On each side of a rover, one beam joins a front and a rear wheel leg and swings on a pivot above its middle. The datum is the beam's middle.

- Legs: 35 x 35 x 1.5 mm mild steel tubes that slope down and outward at 57.5 degrees. Their axes meet the beam's axis 268 mm to each side.
- Pivot: an 8 mm plate lies on each side face of the beam. Two M6 bolts, 29 mm to each side of the middle, run level through both plates and the beam, and are fully tightened.
- Two wheel leads enter through the inboard face, 75 mm to each side, in rubber grommets for 12 mm holes, and run on into the legs.
- Worst load: 540 N upward on one wheel, 401 mm along from the middle and 81 mm outboard of the beam's axis.
- Outdoor use, on gravel.
- The year's need is two.

The leads must pass from the beam into the legs, so it has to be hollow and open at its ends. The legs' own 35 x 35 x 1.5 mm steel tube does that and welds to them cleanly. Each end is sawn at 28.75 degrees, half the legs' angle, so that the cut faces match. The length on the centre line is 536 mm.

The worst bending is at the pivot's bolts: 540 N x 372 mm = 201 N m. Over 2,050 mm³ that is 98 MPa, with 13 MPa of shear from the wheel's offset; the yield is 235. The bolts run level through the side walls at mid-height, where their holes cost little strength.

To keep tight bolts from crushing the tube, the outboard wall is drilled 10.2 mm for a sleeve that stands on the inboard wall, which has 6.6 mm holes. The leads' two 12 mm holes are in the inboard wall. The tube is painted after welding.

The model, in CadQuery:

```python
"""Rocker tube: origin in its middle, x along it, y up, z outboard."""

import math
import cadquery as cq

CLEAR = {3: 3.4, 4: 4.5, 5: 5.5, 6: 6.6, 8: 9}  # ISO 273 medium
TUBE, TUBE_WALL, TUBE_R = 35, 1.5, 3
CRUSH_D = {6: 10, 8: 12}
ROCKER_DROP = 57.5
ROCKER_HALF = 268
LEG_ANGLE = 57.5
PIVOT_BOLTS = [(-29, -ROCKER_DROP), (29, -ROCKER_DROP)]
LEAD_HOLE, LEAD_AT = 12, 75  # way for the wheel leads


def sleeved(spots, d=6):
    """Bolt holes through a tube: the sleeve passes the wall at +z and stands on the wall at -z."""
    return [hole for x in spots for hole in ((x, CRUSH_D[d] + 0.2, 1), (x, CLEAR[d], -1))]


def square_tube(length, start=0, end=0, holes=()):
    """Tube along x, its length taken on the centre line, mitred about z; holes: (x, d, in which wall)."""
    bore = TUBE - 2 * TUBE_WALL
    inside = cq.Workplane("XY").box(length + 2 * TUBE, bore, bore).edges("|X").fillet(TUBE_R - TUBE_WALL)
    tube = cq.Workplane("XY").box(length + 2 * TUBE, TUBE, TUBE).edges("|X").fillet(TUBE_R).cut(inside)

    left = TUBE * math.tan(math.radians(start))
    right = TUBE * math.tan(math.radians(end))
    mitred = (
        cq.Workplane("XY")
        .polyline([
            (-length / 2 + left, -TUBE),
            (length / 2 - right, -TUBE),
            (length / 2 + right, TUBE),
            (-length / 2 - left, TUBE),
        ])
        .close()
        .extrude(TUBE, both=True)
    )
    tube = tube.intersect(mitred)

    for x, d, side in holes:
        tube = tube.cut(cq.Workplane("XY").center(x, 0).circle(d / 2).extrude(side * TUBE))
    return tube


ROCKER_BOLTS = [x for x, _ in PIVOT_BOLTS]

holes = sleeved(ROCKER_BOLTS) + [(x, LEAD_HOLE, -1) for x in (-LEAD_AT, LEAD_AT)]

result = square_tube(2 * ROCKER_HALF, LEG_ANGLE / 2, LEG_ANGLE / 2, holes)
```
